Two of these pieces, meeting on the mid-plane, make the column of a welding robot's floor stand; 800 are needed a year. The column joins a foot plate and a top plate that lie 460 mm apart. From the column's centre, the foot plate has 22 mm anchor holes at ±272 mm lengthwise and ±218 mm crosswise, which need room for nuts and a spanner, and the top plate measures 580 x 464 mm. An M16 thread for the robot's front foot goes right through the top plate, 228 mm from the centre on the lengthwise middle line; its bolt ends 2 mm above the plate's underside. Two more such threads, for the rear feet, lie 80 mm behind the centre and 200 mm to either side. The column carries about 310 kg and a tipping moment of 1,800 N m when the arm stops hard, indoors among spatter.

The column must be stiff and leave the anchors free. A closed box does this with thin sheet, and two like channels make the box with one drawing and open bends that any press brake can reach.

Each is laser cut from 5 mm S235 and bent twice at an inside radius of 8 mm. It is 456 mm long, 185 mm deep and 460 mm high, so a pair forms a box of 456 x 370 mm. Its faces stay 44 and 33 mm from the anchors' centres.

Across its weaker direction the box has a section modulus of about 1.03 million mm³, so 1,800 N m gives under 2 MPa. Strength doesn't set the thickness. The free edges of the two channels meet in the middle of the end faces, where a straight seam is easy to weld. At one end the seam runs up to the open M16 thread in the top plate, and weld metal in there would block the bolt. So this seam stops 10 mm below the plate, and the fillet under the plate stops 15 mm short of the seam on both sides. The rear feet's threads begin 7 mm outside the side faces, and a 5 mm fillet would come within 2 mm of them, so it is left out for 15 mm to both sides of their centres too. The threads are cut before welding, because afterwards the sheet's edge under the front one stands in the tap's way. Paint follows welding.

The part in build123d (millimetres):

```python
"""Stand wall. Half of the column: a channel, welded to its twin."""

from types import SimpleNamespace as Sizes
from build123d import *

WAYS = {"+X": Vector(1, 0, 0), "-X": Vector(-1, 0, 0), "+Y": Vector(0, 1, 0), "-Y": Vector(0, -1, 0), "+Z": Vector(0, 0, 1), "-Z": Vector(0, 0, -1)}
CENTRE = (0, 0)


def spot(way, level, point=CENTRE):
    """The point of a face that lies square to this way at this level."""
    xyz = list(point[:2])
    xyz.insert("XYZ".index(way[-1]), level)
    return Vector(*xyz)


def grid(firsts, seconds, *radius):
    return [(a, b, *radius) for a in firsts for b in seconds]


STAND_HEIGHT = 500
STAND_TOP = Sizes(length=580, width=464, thick=25, corner=10)
STAND_FOOT = Sizes(length=610, width=500, thick=15, corner=10, anchors=grid((-272, 272), (-218, 218)), anchor=22)
STAND_WALL = Sizes(length=456, width=370, thick=5, bend=8, height=STAND_HEIGHT - STAND_TOP.thick - STAND_FOOT.thick)


def bent_section(axis, level, points, thick, radius):
    """Section of a bent sheet whose middle runs through the points."""
    with BuildSketch() as section:
        with BuildLine():
            FilletPolyline(*points, radius=radius + thick / 2)
        trace(line_width=thick)
    return Plane(spot(axis, level), x_dir=spot(axis, 0, (1, 0)), z_dir=WAYS["-Y" if axis == "Y" else "+" + axis]) * section.sketch.clean()


w = STAND_WALL
x, y = (w.length - w.thick) / 2, (w.width - w.thick) / 2
with BuildPart() as wall:
    extrude(bent_section("Z", 0, [(-x, 0), (-x, -y), (x, -y), (x, 0)], w.thick, w.bend), w.height, dir=(0, 0, 1))

result = wall.part
```
